Please close the outer side of a robot's elbow bearing. There is one on each side of the arm, so 3,000 a year.

Take the ear's machined outer face, 146 mm across, as datum. Its bore is 125 H7. The bearing's outer ring lies 24.5 mm down, and a 92 mm ring nut on the journal comes up to 6.75 mm below the face. The journal's 70 mm thread ends 5 mm below the face. From there the journal goes on outward at 60 mm diameter and turns in the closure; use the 60 × 80 × 8 lip seal. The bearing runs in grease, and fitters must be able to renew it from outside through an M6 nipple. Spent grease leaves past the lip of another seal, on the bearing's inner side.

A 194 mm spring cylinder hangs from the journal further out. From about 35 mm below the axis its near side is only 8 mm off the face. No load but the seal's drag. Oil mist, dust.

The closure carries no load, so S355 hollow bar is enough; it is turned, tapped and painted.

A spigot of 125.09 mm presses 10 mm deep into the bearing's own bore. That centres the seal on the journal and needs no screws. It ends 14.5 mm short of the outer ring, so it cannot disturb the bearing's setting.

The flange is 140 mm across and 5 mm thick, which leaves 3 mm to the spring cylinder. Inside, a 108 mm recess clears the ring nut by 8 mm all round and 2.75 mm at its end. An 80 mm bore, 9 mm deep, takes the seal.

The M6 hole goes through at 47.5 mm radius, outside the seal and inside the recess, so grease reaches the bearing's side of the lip. It is fitted with the hole on top, away from the cylinder.

CAD program (build123d, mm):

```python
"""Elbow cap. Z runs outward along the elbow's axis from the arm's middle, so the ear's outer face is at Z = 145; +Y is up as fitted."""

import math
from typing import NamedTuple
from build123d import *

LEAD = 1  # lead-in of bores and shaft ends
PIN_FIT = 0.09
PITCH = {3: 0.5, 4: 0.7, 6: 1, 8: 1.25, 10: 1.5, 12: 1.75, 16: 2, 20: 2.5, 24: 3, 30: 3.5}
POINT = math.tan(math.radians(20)) / 2  # a drill's point, in diameters
ARM_HALF = 145


class Ring(NamedTuple):
    bore: float
    od: float
    width: float


B30214 = Ring(70, 125, 26.25)
REAR_SEAL = Ring(60, 80, 8)
WAYS = {"+X": Vector(1, 0, 0), "-X": Vector(-1, 0, 0), "+Y": Vector(0, 1, 0), "-Y": Vector(0, -1, 0), "+Z": Vector(0, 0, 1), "-Z": Vector(0, 0, -1)}
ORIGIN, CUT = (0, 0, 0), Mode.SUBTRACT


def facing(way, at=ORIGIN):
    """The plane through a point that looks along an axis, or along a direction in XZ."""
    if isinstance(way, str):
        return Plane(at, x_dir=(0, 1, 0) if "X" in way else (1, 0, 0), z_dir=WAYS[way])
    return Plane(at, x_dir=(0, 1, 0), z_dir=way)


def spots(way, at, points):
    return [facing(way, at).from_local_coords(p) for p in points]


def belt(wheels, grow=0):
    """The face inside a belt laid anticlockwise round wheels (u, v, radius); a negative radius is a hollow."""
    wheels = [(Vector(u, v), r + grow) for u, v, r in wheels]
    runs = [math.atan2((b - a).Y, (b - a).X) - math.asin((s - r) / (b - a).length) for (a, r), (b, s) in zip(wheels, wheels[1:] + wheels[:1])]

    def touch(wheel, run):
        return wheel[0] + Vector(math.sin(run), -math.cos(run)) * wheel[1]

    edges = []
    for k, wheel in enumerate(wheels):
        wrap = (runs[k] - runs[k - 1]) % math.copysign(math.tau, wheel[1])
        edges.append(Edge.make_three_point_arc(*(touch(wheel, runs[k - 1] + wrap * f) for f in (0, 0.5, 1))))
        edges.append(Edge.make_line(touch(wheel, runs[k]), touch(wheels[(k + 1) % len(wheels)], runs[k])))
    return Face(Wire(edges))


def across(axis, at):
    return {"X": Plane.YZ.offset(at), "Y": Plane.XZ.offset(-at), "Z": Plane.XY.offset(at)}[axis]


def spun(profile, way="+Z", at=ORIGIN):
    return Solid.revolve(Face(Wire.make_polygon(spots(way, at, [(d / 2, 0, z) for d, z in profile]))), 360, Axis(at, facing(way).z_dir))


def turned(profile, way="+Z", at=ORIGIN, mode=Mode.ADD):
    """Revolves a closed profile of (diameter, length) points."""
    add(spun(profile, way, at), mode=mode)


def stepped(start, steps, inside=False, lead=LEAD):
    """One side of a turned profile from steps (diameter, end), with a lead-in on each outer corner."""
    out, points = -1 if inside else 1, []
    for k, (d, end) in enumerate(steps):
        before, after = (min(lead, out * (d - steps[n][0]) / 4) if 0 <= n < len(steps) else lead for n in (k - 1, k + 1))
        points += [(d - 2 * out * before, start), (d, start + before)] if d and before > 0.2 else [(d, start)]
        points += [(d, end - after), (d - 2 * out * after, end)] if d and after > 0.2 else [(d, end)]
        start = end
    return points


def shaft(start, outside, bore=0, lead=LEAD):
    """Revolves a stepped shaft about Z; bore is one diameter, or steps."""
    inside = bore if isinstance(bore, list) else [(bore, outside[-1][1])]
    turned(stepped(start, outside, lead=lead) + stepped(start, inside, True, lead)[::-1])


class Cut(NamedTuple):
    """A machined feature. way looks out of the metal, toward the tool."""
    kind: str
    way: str
    at: list
    d: float
    depth: float
    inner: float = 0  # what is open already; round a spigot, what stays
    pitch: float = 0
    through: bool = False
    outline: list = None


def tap(way, at, d, depth, through=False, pitch=0):
    return Cut("tap", way, at, d, depth, pitch=pitch or PITCH[d], through=through)


def pilot(cut):
    """Diameter and depth of the hole that is drilled before tapping or reaming."""
    if cut.kind == "tap":
        return round(cut.d - cut.pitch + 0.01, 1), cut.depth + 3 * cut.pitch
    return cut.d - 0.3, cut.depth + 2


def cutter(cut, at):
    """The metal that a feature takes away at one of its places."""
    d, depth = cut.d, cut.depth
    if cut.kind == "flat":
        return Solid.extrude(Pos(at) * (across(cut.way[1], 0) * belt(cut.outline)), WAYS[cut.way] * depth)
    if cut.kind == "rim" and cut.outline:
        foot, top = (Pos(Vector(at) + WAYS[cut.way] * up) * (across(cut.way[1], 0) * belt(cut.outline, -depth - up)) for up in (-2 * depth, depth))
        return Solid.extrude(Face(foot.outer_wire().offset_2d(depth)), WAYS[cut.way] * 3 * depth) - Solid.make_loft([foot.outer_wire(), top.outer_wire()], ruled=True)
    if cut.kind == "face":
        profile = [(0, 0), (d, 0), (d, depth), (0, depth)]
    elif cut.kind == "rim":
        profile = [(d - 2 * depth, 0), (d + 1, 0), (d + 1, -depth - 0.5)]
    elif cut.kind == "mouth":
        profile = [(0, depth), (d + 4 * depth, depth), (d - 2 * depth, -2 * depth), (0, -2 * depth)]
    elif cut.kind == "spigot":
        profile = [(cut.inner, 0), (d, 0), (d, depth), (cut.inner - 2 * LEAD, depth), (cut.inner, depth - LEAD)]
    elif cut.kind == "bore":
        profile = [(0, 0), (d + 2 * LEAD, 0), (d, -LEAD), (d, -depth), (0, -depth)]
    elif cut.through or cut.kind == "sink" or cut.kind == "ream" and d > 12:
        profile = [(0, 0), (d, 0), (d, -depth), (0, -depth)]
    elif cut.kind == "drill":
        profile = [(0, 0), (d, 0), (d, -depth), (0, -depth - POINT * d)]
    else:
        core, deep = pilot(cut)
        profile = [(0, 0), (d, 0), (d, -depth), (core, -depth), (core, -deep), (0, -deep - POINT * core)]
    return spun(profile, cut.way, at)


def machine(*cuts):
    add([cutter(cut, at) for cut in cuts for at in cut.at], mode=CUT)


CAP_TOP = ARM_HALF + 5
NIPPLE_TAP = tap("+Z", [(0, 47.5, CAP_TOP)], 6, REAR_SEAL.width + 1, True)
ELBOW_CAP_CUTS = [NIPPLE_TAP]


def elbow_cap_blank():
    with BuildPart() as cap:
        shaft(ARM_HALF - 10, [(B30214.od + PIN_FIT, ARM_HALF), (140, CAP_TOP)], [(108, CAP_TOP - NIPPLE_TAP.depth), (REAR_SEAL.od, CAP_TOP)])
    return cap.part


blank = elbow_cap_blank()
cuts = ELBOW_CAP_CUTS

with BuildPart() as piece:
    add(blank)
    for cut in cuts:
        machine(cut)

result = piece.part
```
